Technicians change a robot's traverse motor through the open end of a steel channel, and this piece keeps dust and fingers out of that opening between times. The motor is 80 mm square and lies along the channel's middle, 2 mm above the floor. The channel is 272 mm wide inside, with 4 mm inside radii at the floor; its walls end 78 mm above the floor, where a control box begins, and two 4.5 mm holes pass through the 4 mm floor, 18 mm in from the end and 90 mm either side of the middle, reached from below. It carries no load beyond knocks, must come off without disturbing the box, and is needed 300 times a year.

An angle bent from 4 mm S235 does the job: an upright that shuts the opening and a 26 mm foot on the channel's floor. At that thickness the foot can be tapped M4 directly, so two screws from below hold it and no loose nuts lie beside the motor.

The upright is 271 mm wide and 77.5 mm high, which leaves 0.5 mm at each side and under the box. That width would foul the channel's inside radii, so the foot and the lowest 16 mm are only 262 mm wide. They stop 5 mm short of each wall, just clear of the 4 mm radius.

It is laser-cut, bent once, tapped and powder-coated. With both screws out it slides straight off the end.

The motor needs more height than a straight lower edge on the box would give it: the box leaves 78 mm above the floor, and the motor's top stands at 82 mm. The box's designer is therefore asked for a notch in the lower edge of its end wall, 90 mm wide and 6 mm high about the channel's middle, which lets the motor out with 2 mm to spare above it. A tongue on the upright's top edge, 89 mm wide and 6 mm high, shuts that notch and leaves 0.5 mm at each side and above. The cover depends on the notch too: without it, the tongue would catch behind the box's wall.

CAD program (CadQuery, mm):

```python
"""Service cover."""

import cadquery as cq

SEAT_STOCK = 0.4
BLOCK_H = 30
SIDE_TOP = 346
SEAT_T = 10
PAD_T = 12
BEAM_H = 100
BEAM_Z = SIDE_TOP + SEAT_T + PAD_T
TOP_T = 15
TOP_Z = BEAM_Z + BEAM_H + TOP_T
BEAM_RAIL_Z = TOP_Z - SEAT_STOCK
CARRIAGE_L = 280
RISER_T = 15 + SEAT_STOCK
PLATE_X = (-128, 381)
PLATE_T = 20
PLATE_Z = BEAM_RAIL_Z + BLOCK_H + RISER_T
BRIDGE_X, BRIDGE_T, BRIDGE_Z, BRIDGE_TOP = (-358, PLATE_X[1]), 4, PLATE_Z + PLATE_T, 630
SERVICE_FOOT, SERVICE_SCREWS = 26, [(BRIDGE_X[0] + 18, -90), (BRIDGE_X[0] + 18, 90)]
SERVICE_TONGUE = (89, 6)  # wide, high: it shuts a notch of 90 x 6 in the control box's end wall, through which the motor's top passes

INSIDE = CARRIAGE_L / 2 - BRIDGE_T


def make_service_cover():
    """Shuts the channel's end, x = -358, through which the traverse motor is changed; the channel's floor is z = 552, and its middle y = 0"""
    end, floor, top = BRIDGE_X[0], BRIDGE_Z + BRIDGE_T, BRIDGE_TOP - 0.5
    sheet = (
        cq.Workplane("XZ")
        .polyline([
            (end, top),
            (end, floor),
            (end + SERVICE_FOOT, floor),
            (end + SERVICE_FOOT, floor + BRIDGE_T),
            (end + BRIDGE_T, floor + BRIDGE_T),
            (end + BRIDGE_T, top),
        ])
        .close()
        .extrude(INSIDE - 5, both=True)
        .edges(cq.selectors.NearestToPointSelector((end, 0, floor)))
        .fillet(2 * BRIDGE_T)
        .edges(cq.selectors.NearestToPointSelector((end + BRIDGE_T, 0, floor + BRIDGE_T)))
        .fillet(BRIDGE_T)
    )
    wall = (
        cq.Workplane("XY", origin=(end, 0, floor + 16))
        .box(BRIDGE_T, 2 * (INSIDE - 0.5), top - floor - 16, centered=(False, True, False))
    )
    tongue = (
        cq.Workplane("XY", origin=(end, 0, top))
        .box(BRIDGE_T, *SERVICE_TONGUE, centered=(False, True, False))
    )
    return (
        sheet.union(wall)
        .union(tongue)
        .copyWorkplane(cq.Workplane("XY", origin=(0, 0, floor + BRIDGE_T)))
        .pushPoints(SERVICE_SCREWS)
        .hole(4, BRIDGE_T)
    )


result = make_service_cover()
```
